- Holds a round guide rail above a machined pad, so that open ball bush blocks can run over the supports.
- Datum: the rail's axis. Rail diameter 25 mm; the pad is 30 mm below the axis and 26 mm wide.
- At each support the rail has a flat seat in its underside, 10.5 mm in diameter and 1.5 deep, with an M6 thread. Below it the pad has a 6.6 mm hole. An M6 screw comes up from there and is tightened to 7 N·m.
- The blocks' slot is 12 mm wide at 9 mm below the axis, and widens evenly to 21 mm at 18 below, where the block ends.
- Load: up to 800 N down and 200 N sideways.
- Wood dust; wiped with oil weekly.
- Required: 960 a year.

Nearly a thousand a year of a small round part points to bar work on a lathe, and free-cutting steel keeps that quick.

The height is fixed: 30 - 12.5 + 1.5 = 19 mm, from the pad to the floor of the rail's seat. The top is 10 mm in diameter, to enter the 10.5 seat, and stays so for 6 mm. There the block's slot leaves at least 2 mm each side. Below, the post widens in a cone to a 22 mm foot, 4 mm thick, which fits the 26 mm pad.

The screw clamps harder than the table loads it. At 7 N·m an M6 pulls about 5.8 kN, and the neck's ring of 44 mm² round the 6.6 mm bore takes 131 MPa. The 200 N side load, 30 mm up, makes 6 N·m. The clamped foot resists nearly three times that before its edge begins to lift.

The model, in CadQuery:

```python
"""Rail post. z = 0 is the underside of its foot, on the pad, 30 below the rail's axis; z points up to the rail."""

import cadquery as cq

CLEAR = {4: 4.5, 5: 5.5, 6: 6.6, 8: 9, 10: 11, 12: 13.5, 16: 17.5}  # ISO 273 clearance holes
RAIL_PAD_H = 3
RAIL_D = 25
RAIL_RISE = 33
POST_D = 10
POST_FOOT_D = 22
POST_SEAT = 1.5

POST_H = RAIL_RISE - RAIL_PAD_H - RAIL_D / 2 + POST_SEAT
POST_OUTSIDE = [(POST_FOOT_D, 0), (POST_FOOT_D, 4), (POST_D, POST_H - 6), (POST_D, POST_H)]


def make_rail_post():
    return (
        cq.Workplane("XZ")
        .polyline([(0, 0), *[(d / 2, z) for d, z in POST_OUTSIDE], (0, POST_H)])
        .close()
        .revolve(360, (0, 0, 0), (0, 1, 0))
        .faces(">Z")
        .workplane()
        .hole(CLEAR[6])
    )


result = make_rail_post()
```
